A pool cleaner's suction hose must turn freely on top of its body, and this tube joins the two. The body ends in a plate 2.5 mm thick with a 39.1 mm hole; below the plate is a round space 41.9 mm across. All heights are from the plate's upper face. The tube goes in from below. Above the plate it takes a loose washer, 2 mm thick with a 38.9 mm bore, and then a ring 9.6 mm long with a 38.04 mm bore, which is pressed on and must stay on for good.

Standard 38 mm (1 1/2 inch) hose pushes on above the ring. The hose can tug sideways with 30 N at 44.5 mm. Water passes at 130 l/min under a vacuum of up to 34 kPa, with sand in it and no grease. We need 50,000 a year.

Acetal runs wet against the plate without grease, and one moulding can be bearing, snap and hose end together.

A 41.6 mm flange lies under the plate and overlaps the hole by 1.25 mm all round, so the hose can't pull the tube out. The journal above it is 38 mm across. At 12 mm the tube steps out to 38.7 mm: the ring snaps over this 0.33 mm edge and stays behind it, while the step still passes the washer's 38.9 mm bore from below.

From there a cone narrows to 35 mm over 42 mm, so hose ends of slightly different bore all wedge tight. A slide forms the cone in one piece, as a parting line along it would let air or water leak into the hose.

The wall is 2.4 mm at both ends and up to 3 mm at the cone's foot, which leaves a passage of 30 mm at the tip. The tug's 1.3 N m gives under 1 MPa in the journal.

The part in OpenSCAD (millimetres):

```openscad
// Swivel cone; z points up, and the plate's upper face is at z = NECK_H.

$fn = 96;

WALL = 2.5;
PLAY = 0.2;  // of a moulded running fit
NECK_H = 56;
SWIVEL_TOP = 110.5;
// push-fit cone for 1 1/2 inch pool hose
CONE_TIP_D = 35;
CONE_BASE_D = 38.7;
JOURNAL_D = 38;
FLANGE_D = 41.6;
WASHER_T = 2;
RING_L = 9.6;

foot = NECK_H - 2 * WALL;
step = NECK_H + WASHER_T + RING_L + 0.4;

function unit(v) = v / norm(v);

// Points of an arc of the given radius in a convex corner of a counterclockwise outline.
function rounded_corner(before, point, after, radius) =
    let (
        back = unit(before - point),
        on = unit(after - point),
        half = acos(back * on) / 2,
        centre = point + unit(back + on) * radius / sin(half),
        start = point + back * radius / tan(half) - centre,
        first = atan2(start[1], start[0]),
        steps = $fn / 4
    )
    [for (k = [0 : steps])
        let (a = first + (180 - 2 * half) * k / steps)
        centre + radius * [cos(a), sin(a)]];

cone_base = [CONE_BASE_D / 2, step + 0.2];
tip_outside = [CONE_TIP_D / 2, SWIVEL_TOP];
tip_inside = [CONE_TIP_D / 2 - 2.4, SWIVEL_TOP];
bore_step = [JOURNAL_D / 2 - 2.6, step];

// flange under the plate, journal, the step that the ring snaps behind, and the hose cone
rotate_extrude()
    polygon(concat(
        [
            [JOURNAL_D / 2 - 2.4, foot],
            [FLANGE_D / 2, foot],
            [FLANGE_D / 2, NECK_H - WALL - PLAY],
            [JOURNAL_D / 2, NECK_H - WALL - PLAY],
            [JOURNAL_D / 2, step],
            cone_base
        ],
        rounded_corner(cone_base, tip_outside, tip_inside, 1.2),
        rounded_corner(tip_outside, tip_inside, bore_step, 0.5),
        [bore_step]
    ));
```
